We need 40,000 blades a year for hand hedge shears; each tool uses two alike, one turned over, sliding face to face. Take the pivot centre as datum, x toward the edge and y toward the tip. The pivot shoulder is 9.94 mm. The lever's seat has its floor 3 mm from the sliding plane, and walls 2.5 mm high at x = -16.8 and x = +4 (20.80 ±0.02 apart) that must take 53 N·m; the seat ends at y = -28.3.

M4 screws with 7 x 1.5 mm heads enter from the sliding side at (-14.7, 34) and (-9, -13.5), and the twin must pass over them. The edge should reach at least 200 mm from the pivot and cross its twin at the tip when shut. It cuts green stems up to 10 mm in rain and sap, and owners regrind it. Our hardening line stops at 52 HRC.

C75 spring steel strip hardens to the line's full 52 HRC and can be blanked while it is still annealed, which suits this volume. It rusts in rain and sap, so the blade is clear lacquered; the edge and the sliding face soon wear bare, and the owner must wipe and oil them after use. The blade reaches 221 mm from the pivot and is 38 mm across at its widest, with a curved edge and back and a blunted tip.

Two flats on the heel carry the torque, each 8 mm long and ground 20.75 mm apart. Their middles are 26 mm apart along the blade, so each takes 2.0 kN. They are ground through 0.4 mm pads, because a blanked edge is too rough to locate on; the rest of the heel stands clear. The screw holes are 4.5 mm, so the screws only clamp, and counterbores 1.7 mm deep sink the heads 0.2 mm.

A 16 degree bevel keeps the blade slim, and honing at 25 degrees gives the edge some strength. The blade is drawn flat, as its twin presses it. When free it bows 2.5 mm toward the twin at the tip, which keeps the edges touching where they cross.

The model, in CadQuery:

```python
"""Blade."""

from math import radians, tan
import cadquery as cq

BLADE_T = 3
BLADE_LENGTH, TIP_R = 221, 2
BELLY_Y = 55  # where edge and back lie furthest apart
EDGE_X, EDGE_R = 17.4, 860
BACK_X, BACK_R = -21, 760
BEVEL, HONE, LAND = 16, 25, 0.25  # the wide bevel leaves a land, which is honed to the edge
SCREWS = [(-14.7, 34), (-9, -13.5)]
FRONT_FLAT, REAR_FLAT, HEEL_END = -16.8, 4, -27.8  # x of the seat's walls, whose distance holds +-0.02; y
HEEL_PLAY, FLAT_STOCK = 0.05, 0.4  # the heel is ground so much under the seat, +-0.005, through the broken part of the blanked edge
FLATS = [(FRONT_FLAT + HEEL_PLAY / 2, 4, -1), (REAR_FLAT - HEEL_PLAY / 2, -22, 1)]  # x, y of the middle, the way it faces
FLAT_RUN = 14  # a flat with the wheel's run-out at both ends
FRONT_PAD, REAR_PAD = (x + way * FLAT_STOCK for x, _, way in FLATS)
HEEL = [(-25, 34, 0), (-17.3, 26.5, 4), (-16.2, 9.5, 3), (FRONT_PAD, 7.5, 3), (FRONT_PAD, 1, 3), (-16.2, -1, 3), (-15.5, -17, 6),
        (-7.4, HEEL_END, 6), (REAR_PAD, HEEL_END, 3.8), (REAR_PAD, -18.5, 3), (3.4, -16.5, 3), (3.4, -9.8, 4),
        (30, 3, 0)]  # x, y, radius, as blanked
BORE_D = 10
SCREW_HEAD_H = 1.5
SCREW_HOLE_D = 4.5
SCREW_SUNK = 0.2
SINK_D, SINK_DEPTH = 8.8, SCREW_HEAD_H + SCREW_SUNK


def upright_at(body, x, y):
    """The upright edge of body nearest to (x, y)."""
    return body.edges("|Z").edges(cq.selectors.NearestToPointSelector((x, y, BLADE_T / 2)))


def blade_side(corners):
    """All that lies on the blade's side of the heel."""
    points = [c[:2] for c in corners]
    points += [(corners[-1][0], BLADE_LENGTH), (corners[0][0], BLADE_LENGTH)]
    side = cq.Workplane("XY").polyline(points).close().extrude(BLADE_T)
    for x, y, radius in corners:
        if radius:
            side = upright_at(side, x, y).fillet(radius)
    return side


def blade_blank():
    edge_plane = cq.Plane(origin=(EDGE_X - EDGE_R, BELLY_Y, 0), xDir=(-1, 0, 0), normal=(0, 0, 1))
    edge_disc = cq.Workplane(edge_plane).circle(EDGE_R).extrude(BLADE_T)
    back_disc = cq.Workplane("XY", origin=(BACK_X + BACK_R, BELLY_Y, 0)).circle(BACK_R).extrude(BLADE_T)
    blank = blade_side(HEEL).intersect(edge_disc).intersect(back_disc)
    ends = [upright_at(blank, x, y).val() for x, y, _ in (HEEL[0], HEEL[-1])]
    tip = blank.edges("|Z").edges(">Y").vals()
    return blank.newObject(ends + tip).fillet(TIP_R)


blade = blade_blank()  # drawn without its bow, as its twin presses it flat
for angle, z in ((BEVEL, LAND), (HONE, 0)):
    rise = tan(radians(angle))
    blade = blade.cut(
        cq.Workplane("XZ", origin=(0, BELLY_Y, 0))
        .polyline([(EDGE_X + 1, z - rise), (EDGE_X + 1, z + BLADE_T), (EDGE_X - BLADE_T / rise, z + BLADE_T)])
        .close()
        .revolve(360, (EDGE_X - EDGE_R, 0, 0), (EDGE_X - EDGE_R, 1, 0))
    )
blade = blade.cut(
    cq.Workplane("XY")
    .pushPoints([(x + way * FLAT_STOCK, y) for x, y, way in FLATS])
    .rect(2 * FLAT_STOCK, FLAT_RUN)
    .extrude(BLADE_T)
)
blade = blade.cut(cq.Workplane("XY").circle(BORE_D / 2).extrude(BLADE_T))
blade = blade.cut(
    cq.Workplane("XY")
    .pushPoints(SCREWS).circle(SCREW_HOLE_D / 2).extrude(BLADE_T)
    .pushPoints(SCREWS).circle(SINK_D / 2).extrude(SINK_DEPTH)
)

result = blade
```
